We need the lower half of a roughness tester's body. In mm, x runs from the nose, y from the middle, z from the work. The upper half, 158 x 61, meets it at a seam rising from z=19 to 31, and has M2.5 threads at z=34, (22, ±7) and (146, ±15.5). A drive, 23 wide and 27 high, enters from below and slides back 5.5 to x=10.5–125.5. It hangs from M2 pins at x=31 and 107, seated at z=27.3 (8 N). Its 9.5 pickup leaves the nose at z=8. A 57 x 50 x 8 cell lies from x=37, z=30.2. Its three leads run back at y=8.5, z=34.2, under the main board (underside z=40.4). A latch, screwed down at x=146, z=4.4, has a button at x=126–133, down to z=1.2. A plug for the drive's rear (z=17.5) stands on z=8.6, at (137, ±6.6). Stands grip M3 threads at (134.5, ±16.5); feet stick on at (152.5, ±23.5). Dusty shops, 1,500 a year.

A tunnel, a cell bed, pillars and bosses in one piece would take long to machine, so this is a PC-ABS moulding with 2.4 mm walls. Everything opens up or down, so the mould needs no slides. The opening for plug and latch therefore runs out through both deck and sole.

The tunnel is 23.4 mm wide at its roof, 0.2 mm clear of the drive on each side, and widens downward. It runs on into the nose, so that the drive can slide forward to unhook. Its rear wall is the drive's stop.

The tunnel's roof is the cell's deck, with 0.5 mm left for tape. Ribs at x = 42, 65 and 88 stand under the cell's overhanging sides and fence it with 0.5 mm to spare.

A lip 1 mm thick and 1.5 mm high laps the upper half against dust. It guards only the seam: dust still gets in through the 13 mm wide opening for plug and latch, where a seal would hinder the latch. We therefore ask the main board's designer for an acrylic lacquer, 0.03–0.13 mm thick on both faces, with the connectors and key switches masked. The fork for the cell's leads ends at z = 39.7, 0.7 mm under the bare board, which leaves room for the lacquer. The M3 pads reach down to z = 1, past the latch's button, so a flat stand can't press it.

The part in build123d (millimetres):

```python
"""Lower shell."""

import functools
import itertools
import math
from build123d import *

LENGTH, HEIGHT = 158, 52
SOLE_Z = 2  # underside of the lower shell
WALL = 2.4  # both shells
DRAFT, RIB_DRAFT, REAR_LEAN = 1, 0.5, 4
TOP_HALF, BAND_HALF, SOLE_HALF = 30, 30.5, 26  # half widths at the top, under the seam and at the sole
NOSE_HALF, NOSE_TOP, SLOPE = 13.2, 23.8, 56  # flat of the nose, and the slope above it
FACET_Z, FACET_TURN, FACET_LEAN = 18.7, 21, 16
BROW_R, CREASE_R, COVE_R, EDGE_R, SOLE_R, NOTCH_R = 5, 2, 4, 1.2, 0.5, 0.4  # blends
SEAM = [(-8, 18.2), (6.5, 19.1), (35, 21.3), (57, 23.5), (80, 26.5), (102, 29.4), (120, 30.7), (140, 31), (166, 31)]
BAND_H, COVE_ANGLE = 2, 48  # upright band under the seam, and the cove that steps in from it
BRIDGE = [(-12.5, 17.5), (12.5, 17.5), (9.5, 21), (-9.5, 21)]  # the seam passes over the notch
NOTCH_W, NOTCH_TOP = 19.4, 18.2
LIP_X = 14
LIP_T = 1
LIP_H = 1.5
GRIP_X, GRIP_COUNT, GRIP_PITCH, GRIP_DEEP = 79, 30, 2, 0.4
FLUTE_R = 0.7
ROOM_X, ROOM_TOP = 20, 16  # the nose is open below
HOOD_T, HOOD_HALF = 1.5, 24.8  # hood of the nose room; a gutter parts it from the cove
INSIDE_R, ROOT_R, STEP_R = 1, 0.5, 0.3  # inside corners, the roots of ribs and bosses, and shallow steps
TUNNEL_HALF, TUNNEL_TOP, TUNNEL_R, DECK_R, TUNNEL_ROOT_R = 11.7, 27.3, 1.2, 2, 0.8  # bay of the drive
DECK_Z = TUNNEL_TOP + WALL
WORKS_INSET = WALL + 0.3  # tunnel and ribs keep clear of the upper shell
HATCH_X, HATCH_W, HATCH_Z = 118, 13, 10.5  # opening for catch and dock plug
CASE_SCREWS = [(22, -7, TUNNEL_TOP), (22, 7, TUNNEL_TOP), (146, -15.5, SOLE_Z), (146, 15.5, SOLE_Z)]  # x, y, mouth of the well
PILLAR_TOP, PILLAR_D, WELL_D, SEAT_T, SEAT_HOLE = 34, 8.6, 5.6, 2, 2.9  # pillars of the lower shell
INSERT_OVER = 1
MOUNT_THREAD, MOUNT_X, MOUNT_PITCH, MOUNT_BOSS_D, MOUNT_DEEP = 3, 134.5, 33, 8.4, 7  # ISO 261 M3 in the sole, for the height support
MOUNT_Z = 1  # their pads keep the support off the catch's button
BOSS_D = 4.6
PILOT_D = 1.8
BOSS_FLOOR = 1.6
RIB_T, RIB_XS, PILLAR_TIE_Z = 1.2, (42, 65, 88, 111), 20  # ribs of the lower shell
CRADLE_H, FENCE_H, CELL_STOP_H, CELL_STOP_W = 0.4, 3.5, 2, 12  # cradle of the cell
CELL_X = 37
CELL_L = 57
CELL_W = 50
CELL_T = 8
TAPE_T = 0.5
CELL_Z = DECK_Z + TAPE_T
CELL_LEAD_Z = CELL_Z + CELL_T / 2
LEAD_FORK_X, LEAD_FORK_Y, LEAD_FORK_W, LEAD_FORK_H, LEAD_FORK_GAP = 106.5, 8.5, 6, 10, 2.7  # a slotted rib on the deck grips the cell's leads, and the main board shuts it
DRIVE_X = 10.5
DRIVE_L = 115
DOCK_X = 129
DOCK_FOOT_Z = 8.6
DOCK_SCREWS = [(137, -6.6), (137, 6.6)]  # in the foot of the plug's bracket
HOOK_XS = (31, 107)
HOOK_HOLE = 2.2
CATCH_X = 146
CATCH_W = 7
CATCH_PLAY = 0.4
CATCH_WELL_D = 4.6
CATCH_WELL_DEEP = 0.9
RELEASE_X = (126.2, 133)
LEAD_IN = 0.4  # chamfer at the mouth of the lead fork's slot
STANDING = (Align.CENTER, Align.CENTER, Align.MIN)
CUT = Mode.SUBTRACT


def tan(degrees):
    return math.tan(math.radians(degrees))


def both(half):
    return -half, half


def block(x, y, z, mode=Mode.ADD):
    """A box between two limits on each axis."""
    with Locations((sum(x) / 2, sum(y) / 2, sum(z) / 2)):
        Box(abs(x[1] - x[0]), abs(y[1] - y[0]), abs(z[1] - z[0]), mode=mode)


def rod(d, start, way, length, mode=Mode.ADD):
    with Locations(Plane(start, z_dir=way)):
        Cylinder(d / 2, length, align=STANDING, mode=mode)


def bore(d, start, way, depth):
    rod(d, start, way, depth, CUT)


def outline(plane, points):
    with BuildSketch(plane) as sketch:
        with BuildLine():
            Polyline(*points, close=True)
        make_face()
    return sketch.sketch


def drafted(x, y, z, taper, radius=0, mode=Mode.ADD):
    """A block that has its sizes at z[0] and narrows by the taper toward z[1]."""
    with BuildPart(mode=Mode.PRIVATE) as prism:
        block(x, y, z)
        if radius:
            fillet(prism.edges().filter_by(Axis.Z), radius)
        if taper:
            draft(prism.faces().filter_by(Axis.Z, reverse=True), Plane((0, 0, z[0]), z_dir=(0, 0, z[1] - z[0])), taper)
    add(prism.part, mode=mode)


def post(d, x, y, z, taper=-RIB_DRAFT, mode=Mode.ADD):
    """A drafted round boss or cored hole that has its diameter at z[0]."""
    high = abs(z[1] - z[0])
    with Locations(Plane((x, y, z[0]), z_dir=(0, 0, z[1] - z[0]))):
        Cone(d / 2, d / 2 - high * tan(taper), high, align=STANDING, mode=mode)


def around(middle, size):
    return middle - size / 2, middle + size / 2


def faceted(faces, inset):
    """What lies behind all of these faces (point, outward direction) and their mirror images."""
    with BuildPart() as form:
        block((-10, LENGTH + 10), both(BAND_HALF + 10), (-10, HEIGHT + 10))
        for (x, y, z), (a, b, c) in faces:
            for side in (1, -1) if b else (1,):
                split(bisect_by=Plane((x, side * y, z), z_dir=(a, side * b, c)).offset(-inset), keep=Keep.BOTTOM)
    return form.part


def creases(form):
    """The edges between the flat faces of the nose."""
    nose = [face for face in form.faces().filter_by(GeomType.PLANE) if face.normal_at().X < -0.5]
    return [edge for a, b in itertools.combinations(nose, 2) for edge in a.edges() if edge in b.edges()]


@functools.cache
def upper_form(inset):
    """The upper shell as a solid, with all its faces but the bottom moved in by the inset."""
    facet = (-1, tan(FACET_TURN), tan(FACET_LEAN) / math.cos(math.radians(FACET_TURN)))
    with BuildPart() as form:
        add(faceted([((0, 0, HEIGHT), (0, 0, 1)),
                     ((0, 0, ROOM_TOP - 1.5 * inset), (0, 0, -1)),
                     ((0, TOP_HALF, HEIGHT), (0, 1, tan(DRAFT))),
                     ((LENGTH, 0, SEAM[-1][1]), (1, 0, tan(REAR_LEAN))),
                     ((0, 0, FACET_Z), (-1, 0, tan(DRAFT))),
                     ((0, 0, NOSE_TOP), (-tan(SLOPE), 0, 1)),
                     ((0, NOSE_HALF, FACET_Z), facet)], inset))
        fillet(form.faces().sort_by(Axis.Z)[-1].edges().sort_by(Axis.X)[0], BROW_R - inset)
        fillet(creases(form), CREASE_R)
        if inset in (0, WALL):
            near, *_, far = form.faces().sort_by(Axis.Y)
            rear, bottom = form.faces().sort_by(Axis.X)[-1], form.faces().sort_by(Axis.Z)[0]
            fillet(near.edges() + far.edges() + rear.edges() - bottom.edges(), INSIDE_R if inset else EDGE_R)
    return form.part


def seam_curve(lift=0):
    return Edge.make_spline([Vector(x, 0, z + lift) for x, z in SEAM])


def seam_z(x):
    return next(z0 + (z1 - z0) * (x - x0) / (x1 - x0) for (x0, z0), (x1, z1) in zip(SEAM, SEAM[1:]) if x <= x1)


def seam_face(lift, to):
    """The side view between the seam, raised by lift, and the height to."""
    curve = seam_curve(lift)
    a, b = curve @ 0, curve @ 1
    corners = [b, Vector(b.X, 0, to), Vector(a.X, 0, to), a]
    return Face(Wire([curve, *(Edge.make_line(p, q) for p, q in zip(corners, corners[1:]))]))


@functools.cache
def under_seam(lift=0):
    with BuildPart() as room:
        extrude(seam_face(lift, -10), BAND_HALF + 10, both=True)
        if not lift:
            extrude(outline(Plane.YZ, BRIDGE), WALL + 1, both=True)
    return room.part


@functools.cache
def cove(inset):
    """What the lower shell's far side leaves free under its band."""
    reach = 8
    with BuildPart() as room:
        start = Pos(0, BAND_HALF + 1, tan(COVE_ANGLE)) * seam_face(inset / math.cos(math.radians(COVE_ANGLE)) - BAND_H, -10)
        extrude(start, reach / math.cos(math.radians(COVE_ANGLE)), dir=(0, -1, -tan(COVE_ANGLE)))
        split(bisect_by=Plane((0, SOLE_HALF - inset, SOLE_Z), z_dir=(0, 1, -tan(DRAFT))))
    return room.part


@functools.cache
def lower_form(inset):
    """The lower shell as a solid that runs on above the seam, with all its faces moved in by the inset."""
    with BuildPart() as form:
        add(faceted([((0, 0, SOLE_Z), (0, 0, -1)),
                     ((0, BAND_HALF, 0), (0, 1, 0)),
                     ((LENGTH, 0, SEAM[-1][1]), (1, 0, -tan(REAR_LEAN))),
                     ((0, 0, FACET_Z), (-1, 0, -tan(DRAFT))),
                     ((0, NOSE_HALF, FACET_Z), (-1, tan(FACET_TURN), -tan(DRAFT)))], inset))
        fillet(creases(form), CREASE_R)
        add(cove(inset), mode=CUT)
        add(cove(inset).mirror(Plane.XZ), mode=CUT)
        if inset in (0, WALL):
            curves = form.edges().filter_by(GeomType.BSPLINE).filter_by(lambda edge: edge.length > LENGTH / 2)
            fillet(curves.sort_by(Axis.Z)[:2], COVE_R + inset)
            ends = [f for f in form.faces().filter_by(GeomType.PLANE) if abs(f.normal_at().X) > 0.9]
            fillet([e for f in ends for e in f.edges() if abs(e.center().Y) > SOLE_HALF - inset], EDGE_R)
            fillet(form.faces().sort_by(Axis.Z)[0].edges(), INSIDE_R if inset else SOLE_R)
    return form.part


def lip_ring(outer, inner, low, high):
    """The lap of the two shells along the sides and the rear."""
    with BuildPart() as ring:
        block((LIP_X, LENGTH - WALL + outer), both(BAND_HALF - WALL + outer), (0, HEIGHT))
        add(under_seam(high), mode=Mode.INTERSECT)
        fillet(ring.edges() - ring.faces().sort_by(Axis.Z)[0].edges() - ring.faces().sort_by(Axis.X)[0].edges(), ROOT_R)
        block((0, LENGTH - WALL + inner), both(BAND_HALF - WALL + inner), (0, HEIGHT), CUT)
        add(under_seam(low), mode=CUT)
    return ring.part


def rib(start, end, z):
    """A drafted rib between two places in plan, from its tip at z[0] to its root at z[1]."""
    (x0, y0), (x1, y1) = start, end
    drafted(around(x0, RIB_T) if x0 == x1 else (x0, x1), around(y0, RIB_T) if y0 == y1 else (y0, y1), z, -RIB_DRAFT)


def flute(length):
    """What a round-bottomed groove takes away, along x from the origin."""
    with BuildPart() as groove:
        with BuildSketch():
            SlotOverall(length, 2 * FLUTE_R, align=(Align.MIN, Align.CENTER))
            split(bisect_by=Plane.XZ)
        revolve(axis=Axis.X)
    return groove.part


def tunnel():
    """The outside of the drive's tunnel; its top is the deck."""
    with BuildPart() as hump:
        drafted((-2 * WALL, DRIVE_X + DRIVE_L + WALL), both(TUNNEL_HALF + WALL), (DECK_Z, SOLE_Z), -DRAFT, DECK_R + 1)
        fillet(hump.faces().sort_by(Axis.Z)[-1].edges(), DECK_R)
        add(lower_form(WALL / 2), mode=Mode.INTERSECT)
    return hump.part


def lower_works():
    """Hood of the nose room, ribs, pillars and bosses, as they stand on the floor."""
    with BuildPart() as works:
        drafted((-2 * WALL, ROOM_X + HOOD_T), both(HOOD_HALF), (ROOM_TOP + HOOD_T, SOLE_Z), -DRAFT, DECK_R + 1)
        fillet(works.faces().sort_by(Axis.Z)[-1].edges(), DECK_R)
        for x in RIB_XS:
            rib((x, -BAND_HALF), (x, BAND_HALF), (DECK_Z + FENCE_H if x < CELL_X + CELL_L else PILLAR_TIE_Z, SOLE_Z))
        for x, y, z in CASE_SCREWS:
            post(PILLAR_D, x, y, (PILLAR_TOP, z))
        for x, y, z in CASE_SCREWS[2:]:
            for wall in ((LENGTH, y), (x, math.copysign(BAND_HALF, y))):
                rib((x, y), wall, (PILLAR_TIE_Z, z))
        for x, y in DOCK_SCREWS:
            post(BOSS_D, x, y, (DOCK_FOOT_Z, SOLE_Z))
        for y in both(MOUNT_PITCH / 2):
            post(MOUNT_BOSS_D, MOUNT_X, y, (MOUNT_Z + MOUNT_DEEP + BOSS_FLOOR, SOLE_Z))
        add(lower_form(WALL / 2), mode=Mode.INTERSECT)
    return works.part


def grip_grooves():
    """They lean with the wall, and run out through the sole."""
    grooves = []
    for k in range(GRIP_COUNT):
        x = GRIP_X + k * GRIP_PITCH
        top = seam_z(x) - BAND_H - (BAND_HALF - SOLE_HALF) * tan(COVE_ANGLE)
        groove = Plane((x, SOLE_HALF + FLUTE_R - GRIP_DEEP, 0), x_dir=(0, tan(DRAFT), 1), z_dir=(0, 1, -tan(DRAFT))) * flute(top)
        grooves += [groove, groove.mirror(Plane.XZ)]
    return grooves


def hatch():
    with BuildPart() as opening:
        drafted((HATCH_X, DOCK_X + WALL), both(HATCH_W / 2), (HATCH_Z, DECK_Z + 1), -DRAFT, INSIDE_R)
        drafted((HATCH_X + WALL, RELEASE_X[1] + 2 * CATCH_PLAY), both(CATCH_W / 2 + CATCH_PLAY), (SOLE_Z, HATCH_Z), -DRAFT, INSIDE_R)  # for the catch's button
    return opening.part


def drive_room():
    """The tunnel and the nose room, which are open below."""
    rear, side = DRIVE_X + DRIVE_L, SOLE_HALF - WALL
    corner = WALL + (side - NOSE_HALF) * tan(FACET_TURN)
    with BuildPart() as bay:
        drafted((WALL + (TUNNEL_TOP - SOLE_Z) * tan(DRAFT), rear), both(TUNNEL_HALF), (TUNNEL_TOP, SOLE_Z), -DRAFT)
        fillet(bay.edges().filter_by(Axis.X).group_by(Axis.Z)[-1], TUNNEL_R)
    with BuildPart() as room:
        half = [(WALL, NOSE_HALF), (corner, side), (ROOM_X, side)]
        extrude(outline(Plane.XY.offset(SOLE_Z), [(x, -y) for x, y in half] + half[::-1]), ROOM_TOP - SOLE_Z, taper=DRAFT)
        fillet(room.edges() - room.faces().sort_by(Axis.Z)[0].edges(), INSIDE_R)
        add(bay.part)
    return room.part


def notch():
    spread = NOTCH_TOP * tan(RIB_DRAFT)
    with BuildPart() as opening:
        half = [(NOTCH_W / 2 + spread, 0), (NOTCH_W / 2, NOTCH_TOP)]
        extrude(outline(Plane.YZ, half + [(-y, z) for y, z in reversed(half)]), 2 * WALL, both=True)
        fillet(opening.edges().filter_by(Axis.X).group_by(Axis.Z)[-1], NOTCH_R)
    return opening.part


def lead_fork():
    """Its slot is round below, at the level of the cell's leads, and has a chamfered mouth."""
    top, (near, far), r = DECK_Z + LEAD_FORK_H, around(LEAD_FORK_Y, LEAD_FORK_W), LEAD_FORK_GAP / 2
    deep = top - CELL_LEAD_Z
    side = [(r, 0), (r + deep * tan(RIB_DRAFT), deep - LEAD_IN), (r + LEAD_IN, deep)]
    with BuildPart() as fork:
        rib((LEAD_FORK_X, near), (LEAD_FORK_X, far), (top, DECK_Z - ROOT_R))
        with BuildSketch(Plane((LEAD_FORK_X, LEAD_FORK_Y, CELL_LEAD_Z), x_dir=(0, 1, 0), z_dir=(1, 0, 0))):
            with BuildLine():
                Polyline(*side, *[(-y, z) for y, z in reversed(side)])
                ThreePointArc((-r, 0), (0, -r), (r, 0))
            make_face()
        extrude(amount=RIB_T, both=True, mode=CUT)
    return fork.part


with BuildPart() as shell:
    add(lower_form(0))
    add(lower_form(WALL), mode=CUT)
    add(tunnel())
    fillet(shell.edges(Select.NEW), TUNNEL_ROOT_R)
    add(lower_works())
    fillet(shell.edges(Select.NEW), ROOT_R)
    drafted((CELL_X, CELL_X + CELL_L), both(CELL_W / 2 + 0.5), (DECK_Z + CRADLE_H, HEIGHT), -DRAFT, mode=CUT)  # cradle of the cell
    add(under_seam() + lip_ring(LIP_T, -1, -1, LIP_H) + upper_form(WORKS_INSET), mode=Mode.INTERSECT)
    for x in (CELL_X - RIB_T, CELL_X + CELL_L + RIB_T):
        rib((x, -CELL_STOP_W / 2), (x, CELL_STOP_W / 2), (DECK_Z + CELL_STOP_H, DECK_Z - ROOT_R))
        fillet(shell.edges(Select.NEW), ROOT_R)
    add(lead_fork())
    fillet(shell.edges(Select.NEW), STEP_R)
    add(drive_room(), mode=CUT)
    add(notch(), mode=CUT)
    fillet(shell.edges(Select.NEW).filter_by_position(Axis.X, -1, SOLE_R), NOTCH_R)
    add(hatch(), mode=CUT)
    for x, y, z in CASE_SCREWS:
        post(WELL_D, x, y, (PILLAR_TOP - SEAT_T, z), mode=CUT)
        bore(SEAT_HOLE, (x, y, PILLAR_TOP), (0, 0, -1), SEAT_T)
    for x, y in DOCK_SCREWS:
        post(PILOT_D, x, y, (DOCK_FOOT_Z, SOLE_Z + BOSS_FLOOR), RIB_DRAFT, CUT)
    for x in HOOK_XS:
        bore(HOOK_HOLE, (x, 0, TUNNEL_TOP), (0, 0, 1), WALL)
    for y in both(MOUNT_PITCH / 2):
        post(MOUNT_BOSS_D, MOUNT_X, y, (SOLE_Z, MOUNT_Z), REAR_LEAN)
        post(MOUNT_THREAD + INSERT_OVER, MOUNT_X, y, (MOUNT_Z, MOUNT_Z + MOUNT_DEEP), RIB_DRAFT, CUT)
    post(CATCH_WELL_D, CATCH_X, 0, (SOLE_Z + CATCH_WELL_DEEP, SOLE_Z), mode=CUT)
    bore(HOOK_HOLE, (CATCH_X, 0, SOLE_Z), (0, 0, 1), WALL)
    add(grip_grooves(), mode=CUT)

result = shell.part
```
